In three places on the mower a hub or pulley is held on its shaft by one M10 bolt in the shaft's end: below the cutter, on top of its spindle, and under the engine's crankshaft. Design one part to go under the bolt head in all three, 900 a year.

The hubs have bores of 25 and 25.4 mm, with flat end faces at least 40 mm across. Each bore has a keyway up to 8 mm wide, which is open at that face and reaches 15.8 mm from the axis. The shaft ends 0.5 to 1 mm inside the hub, so nothing supports the middle. Below the cutter, the hub's face lies 0.5 mm deep in a 40.3 mm hole. The bolt is tightened to about 25 kN and has to stay tight under engine vibration and blade strikes.

It is a small bridge: the bolt head presses near the centre and the hub carries it only outside the 25 mm bore. If it dishes, the bolt loses its stretch and the hub comes loose.

I make it 34 mm across, which gives a seat about 4 mm wide round the bore, though under 1 mm past the keyway, and still drops into the 40.3 mm hole. Taken as a ring that is turned inside out, with about 8 mm between head and seat, it sees 25,000 × 8 / 2π = 32 N m. At 6 mm thick that is some 450 MPa on average, more at the bore and in line with the keyway; at the 2 mm of a standard M10 washer it would be nine times as much. Mild steel would yield even at 6 mm, so it is C45 hardened to 45 HRC.

The bore is 10.5 mm. It is drilled on the bar, parted off, faced and then hardened, with all edges broken by 0.3 mm.

CAD program (FreeCAD, mm):

```python
"""Shaft washer."""

import FreeCAD as App
import Part
from FreeCAD import Vector

BUSH_EDGE = 0.3
SHAFT_WASHER, SHAFT_WASHER_BORE = (34, 6), 10.5  # it bridges a hub's bore and clamps the hub on its shaft


def turned(*profile):
    """A body of revolution about z, from (radius, z) corners."""
    points = [Vector(r, 0, z) for r, z in profile]
    face = Part.Face(Part.makePolygon(points + points[:1]))
    return face.revolve(Vector(0, 0, 0), Vector(0, 0, 1), 360)


def stepped(d, length, z=0, edge=0.5):
    """The outside of a turned piece, with both outer edges broken."""
    top = z + length
    return [(d / 2 - edge, z), (d / 2, z + edge), (d / 2, top - edge), (d / 2 - edge, top)]


def led_in(bore, z0, z1, edge=0.5):
    """A bore with a chamfer at each mouth, from the top down."""
    return [(bore / 2 + edge, z1), (bore / 2, z1 - edge), (bore / 2, z0 + edge), (bore / 2 + edge, z0)]


bore = SHAFT_WASHER_BORE
z = 0
edge = BUSH_EDGE

outside = stepped(*SHAFT_WASHER, z, edge)
top = outside[-1][1]

result = turned(*outside, *led_in(bore, z, top, edge))
Part.show(result)
```
